Forty times a year we need the gearbox body of a screw-driven lift that hangs under a platform in a wet drain. With the 8 mm lead screw along Y through the origin, the platform's underside is at Z 11; a gearmotor 36 mm across and 76 long, with a 22 mm boss and four M3 threads on a 28 mm circle, drives the screw's 20 teeth with 60 teeth of module 0.8, and the screw, with a 5 mm journal and a 12 mm collar from Y -65.5 to -58.5, pulls or pushes with 820 N. A yoke 15 mm high travels along the screw behind Y -55, its 9 mm finger at X 32, which hangs down to Z -28.5, must pass a flat switch, 4.8 mm thick with two M2.5 screws 14 mm apart, at Y -44, and the body has to stay within 83 mm of width, above Z -70 and behind Y -95.

The gears need a sealed room, the screw a thrust bearing each way and the motor a seat, all in line. Milling them in one 6061 block keeps the 32 mm centre distance true.

The gear room opens forward, 13 mm deep, with six M2.5 threads for a cover. Its walls are 2.4 mm thick, but only 1.4 mm over the screw's gear, where the platform backs them. Behind it an 8 mm wall carries the motor. Round the screw it is 15 mm thick, with a recess at each face for a flanged bronze bush, so pull and push each have a flange. An 18 x 4 mm seat takes a seal that runs on the collar.

The motor lies below the screw in a can with 3 mm walls. Its top is at Z -10.5, 3 mm under the yoke. Its flank carries the switch, 1.2 mm from the finger.

Four M4 threads in the flat top hold the housing to the platform. Side holes reach the gears' pin and set screw.

The can is open behind, and the motor's boss has 0.05 mm of play in its bore, enough to let water through to the gears. So the motor's face and boss are set in sealant, all round the four screws too, since their holes lead into the gear room. The two 4 mm side holes would let water in as well: each is shut with a rubber plug once the gears are fixed.

CAD program (CadQuery, mm):

```python
"""Lift housing. About the lead screw's axis."""

import math
import cadquery as cq

MODULE = 0.8
SCREW_TEETH = 20
LIFT_TEETH = 60
GEAR_PLATE_T = 8
GEAR_FACE, GEAR_HUB, GEAR_GAP = 5.5, 6, 0.4
GEAR_PIN = GEAR_FACE + GEAR_HUB / 2
SCREW_COLLAR_D = 12
FLANGE_SEAT = 13.5
FLANGE_T = 2
MOTOR_D = 36
MOTOR_BOSS = 22
MOTOR_PCD = 28
MOTOR_SCREWS = [(MOTOR_PCD / 2 * math.cos(math.radians(a)), MOTOR_PCD / 2 * math.sin(math.radians(a))) for a in (45, 135, 225, 315)]
PIVOT_OFF = 11
LIFT_MOTOR_DROP = MODULE * (LIFT_TEETH + SCREW_TEETH) / 2
LIFT_FRONT = -92
LIFT_WALL = -71
LIFT_WIDE_END = -60
LIFT_REAR = 5
LIFT_OUTLINE = [(28, -60, 3), (28, -24, 5.5), (33, -19, 2), (33, PIVOT_OFF, 0)]  # x, z, corner radius
LIFT_COVER_SCREWS = [(x, z) for x in (-24, 24) for z in (-56, -17)] + [(-16, 5), (16, 5)]
LIFT_SCREWS = [(x, y) for x in (-25, 25) for y in (-82, -66)]
LIMIT_AT = (-44, -18.5)
LIFT_SEAL = (SCREW_COLLAR_D, 18, 4)
REAR_BUSH_L = 5
SEAL_COLLAR_Y = LIFT_WALL + REAR_BUSH_L + 0.5
LIFT_NARROW, SWITCH_HOLES = 21.5, (-7, 7)
LIFT_GEAR_Y = LIFT_WALL - GEAR_PLATE_T - GEAR_GAP
PITCH = {2: 0.4, 2.5: 0.45, 3: 0.5, 4: 0.7, 5: 0.8, 6: 1, 8: 1.25}
CLEARANCE = {2: 2.4, 2.5: 2.9, 3: 3.4, 4: 4.5, 5: 5.5, 6: 6.6}


def tapped(body, plane, points, m, depth):
    """Blind threaded holes, the core drilled two pitches deeper than the thread."""
    pitch = PITCH[m]
    return body.copyWorkplane(plane).pushPoints(points).cboreHole(m - pitch, m, depth, depth + 2 * pitch)


def bores(profile, z):
    """Revolves a stepped profile (r, y) about the Y axis at height z."""
    return cq.Workplane("XY", origin=(0, 0, z)).polyline(profile).close().revolve(360, (0, 0), (0, 1))


drop = -LIFT_MOTOR_DROP
gear_wall = LIFT_WALL - GEAR_PLATE_T

# wide front part
right = [(x, z) for x, z, r in LIFT_OUTLINE]
left = [(-x, z) for x, z in reversed(right)]
housing = (
    cq.Workplane("XZ", origin=(0, LIFT_WIDE_END, 0))
    .polyline(right + left)
    .close()
    .extrude(LIFT_WIDE_END - LIFT_FRONT)
)
for x, z, r in LIFT_OUTLINE:
    if r:
        corners = cq.selectors.BoxSelector((-x - 1, LIFT_FRONT, z - 0.5), (x + 1, LIFT_WIDE_END, z + 0.5))
        housing = housing.edges("|Y").edges(corners).fillet(r)

# narrow part round the motor
motor_case = (
    cq.Workplane("XZ", origin=(0, LIFT_REAR, drop))
    .rect(2 * LIFT_NARROW, 2 * LIFT_NARROW)
    .extrude(LIFT_REAR - LIFT_WIDE_END)
    .edges("|Y")
    .fillet(6)
)
housing = housing.union(motor_case)

# lead screw: gear room, seat of the flanged bush, second flange seat, seal
gear_r = MODULE * (SCREW_TEETH + 4) / 2
seat_r = FLANGE_SEAT / 2
bush_r = 9 / 2
seal_r = LIFT_SEAL[1] / 2
bush_front = gear_wall + FLANGE_T
bush_end = SEAL_COLLAR_Y - FLANGE_T
seal_end = LIFT_WIDE_END - LIFT_SEAL[2]
screw_bores = bores(
    [
        (0, LIFT_FRONT),
        (gear_r, LIFT_FRONT),
        (gear_r, gear_wall),
        (seat_r, gear_wall),
        (seat_r, bush_front),
        (bush_r + 0.3, bush_front),
        (bush_r, bush_front + 0.3),
        (bush_r, bush_end),
        (seat_r, bush_end),
        (seat_r, seal_end),
        (seal_r, seal_end),
        (seal_r, LIFT_WIDE_END - 0.4),
        (seal_r + 0.4, LIFT_WIDE_END),
        (0, LIFT_WIDE_END),
    ],
    0,
)

# motor: gear room, boss, body
wheel_r = MODULE * (LIFT_TEETH + 4) / 2
boss_r = (MOTOR_BOSS + 0.05) / 2  # the motor's face and boss are set in sealant
motor_r = (MOTOR_D + 1) / 2
motor_bores = bores(
    [
        (0, LIFT_FRONT),
        (wheel_r, LIFT_FRONT),
        (wheel_r, gear_wall),
        (boss_r, gear_wall),
        (boss_r, LIFT_WALL),
        (motor_r, LIFT_WALL),
        (motor_r, LIFT_REAR - 0.5),
        (motor_r + 0.5, LIFT_REAR),
        (0, LIFT_REAR),
    ],
    drop,
)
housing = housing.cut(screw_bores).cut(motor_bores)

# for ISO 10642 screws
housing = (
    housing.copyWorkplane(cq.Workplane("XZ", origin=(0, gear_wall, drop)))
    .pushPoints(MOTOR_SCREWS)
    .cskHole(CLEARANCE[3], 2.24 * 3, 90, GEAR_PLATE_T)
)

housing = tapped(housing, cq.Workplane("XZ", origin=(0, LIFT_FRONT, 0)), LIFT_COVER_SCREWS, 2.5, 7.5)
housing = tapped(housing, cq.Workplane("XY", origin=(0, 0, PIVOT_OFF)), LIFT_SCREWS, 4, 8)

# the gear's pin is driven through here; a rubber plug then shuts each side hole
housing = (
    housing.copyWorkplane(cq.Workplane("YZ", origin=(33, 0, 0)))
    .pushPoints([(LIFT_GEAR_Y - GEAR_PIN, 0)])
    .hole(4, 24)
)
# key to the set screw
housing = (
    housing.copyWorkplane(cq.Workplane("YZ", origin=(28, 0, 0)))
    .pushPoints([(LIFT_GEAR_Y - GEAR_PIN, drop)])
    .hole(4, 3.5)
)

switch_screws = [(LIMIT_AT[0] + y, LIMIT_AT[1]) for y in SWITCH_HOLES]
housing = tapped(housing, cq.Workplane("YZ", origin=(LIFT_NARROW, 0, 0)), switch_screws, 2.5, 4.5)

result = housing
```
